A control link on a model helicopter's rotor head must push on an arm that stands too far out along the flybar. This part carries the link's ball inward from that arm.

Everything lies on one axis, parallel to the flybar and 14 mm from it. Distances are from the ball's centre:

- 0 mm: a 4.2 mm link ball on an M2 stud, 2.8 mm from its centre to its shoulder, with 2.5 mm of thread.
- 19.5 mm: the flat inner face of the arm, 4 mm thick, with a 2.2 mm hole for an M2 x 8 screw from the far side.
- A lever comes within 3.7 mm of the axis.
- Load at the ball: up to 10 N, across the axis, reversing once a turn at 2,600 rpm.
- Must not work loose. Outdoors. 10,000 a year.

The length follows from the two faces: 19.5 - 2.8 = 16.7 mm. The diameter is mine to choose. At the arm, 10 N on 19.5 mm gives 195 N mm. A 3.8 mm rod with an M2 hole in it has a section modulus of 5 mm³, so the stress is about 39 MPa, low enough for a load that reverses every turn.

The diameter also matters for the joint. The end face is the footing that the screw clamps against the arm. Around the arm's 2.2 mm hole it has an area of 7.5 mm² and a section modulus of 4.8 mm³, so keeping its edge from lifting at every turn takes about 195 / 4.8 x 7.5 = 305 N of screw pull. A fully tightened M2 steel screw gives more than twice that. At 1.9 mm radius it still leaves 1.8 mm to the lever.

The screw enters by 4 mm, so that end is tapped 4.8 mm deep; the stud's end needs only 3.2 mm. Solid metal stays between the two holes. Screw and stud both go in with thread lock, because a load that reverses 43 times a second would work dry threads loose.

It is a plain turned part in aluminium, light because it spins with the head, and anodised.

CAD program (CadQuery, mm):

```python
"""Cage rod, along z from the arm's inner face at z = 0; the ball's centre lies at z = 19.5."""

import cadquery as cq

STUD_RISE = 2.8
FLYBAR_ARM_X = 19.5
CAGE_ROD_D = 3.8
CAGE_THREADS = (4.8, 3.2)

CAGE_ROD_L = FLYBAR_ARM_X - STUD_RISE

rod = cq.Workplane("XY").circle(CAGE_ROD_D / 2).extrude(CAGE_ROD_L)
rod = rod.cut(cq.Workplane("XY").circle(2 / 2).extrude(CAGE_THREADS[0]))
rod = rod.cut(cq.Workplane("XY", origin=(0, 0, CAGE_ROD_L)).circle(2 / 2).extrude(-CAGE_THREADS[1]))

result = rod
```
